Inside an air regulator a moving pin holds the rubber valve face, and a plate on the diaphragm pushes it open. Heights are taken from the seat's lower rim: the plate has a 45 degree conical recess, 2.8 mm wide at 11 mm and narrowing to a 1 mm relief hole at 11.9 mm; the seat's bore is 5 mm; the rubber, 7 mm wide, lies between -2 and 1 mm; and a return spring with 4.4 mm inside diameter stands on a floor at -10 mm, where a 4 mm guide hole goes down to -17.5 mm. The pin may open by 1 mm at most. With the air off, the main spring presses it down with 140 N; 30,000 a year, in moist compressed air.

The pin must slide freely, stop at 1 mm and close a relief hole with its tip. Brass does this without rusting, and I turn it in one piece.

Its 3.9 mm tail runs in the 4 mm guide and ends 1 mm above the bottom, so the hole itself is the stop. The return spring sits round the tail and under a disc 7 mm wide and 1 mm thick, which carries the rubber. The rubber is moulded on, round the stem as well.

Above the disc the stem is 2.5 mm, which leaves 15 mm² for air in the seat's 5 mm bore. Its tip is a 45 degree cone that centres in the plate's recess and shuts the relief hole until excess pressure lifts the plate. At 140 N the stem carries 29 MPa and the tip about 37 MPa.

The model, in FreeCAD:

```python
"""Regulator poppet, drawn shut; z = 0 lies 3.5 mm below the seat's lower rim."""

import FreeCAD as App
import Part
from FreeCAD import Vector


def land(d, z0, z1):
    """Corners of a plain diameter."""
    return [(d, z0), (d, z1)]


POPPET_LIFT = 1
DIAPHRAGM_Z = 16
POCKET_Z = -14
HEAD_Z = 0.5
REG_POPPET = [(2.5, POCKET_Z + POPPET_LIFT), *land(3.9, POCKET_Z + POPPET_LIFT + 0.7, HEAD_Z), *land(7, HEAD_Z, HEAD_Z + 1),
              *land(2.5, HEAD_Z + 1, DIAPHRAGM_Z - 1.35), (1.2, DIAPHRAGM_Z - 0.7)]  # its tail slides in the body


def plug(corners):
    """A solid of revolution about z through corners (diameter, z), closed on its axis."""
    points = [Vector(d / 2, 0, z) for d, z in corners]
    start = Vector(0, 0, points[0].z)
    end = Vector(0, 0, points[-1].z)
    profile = Part.Face(Part.makePolygon([start, *points, end, start]))
    return profile.revolve(Vector(0, 0, 0), Vector(0, 0, 1), 360)


result = plug(REG_POPPET)
Part.show(result)
```
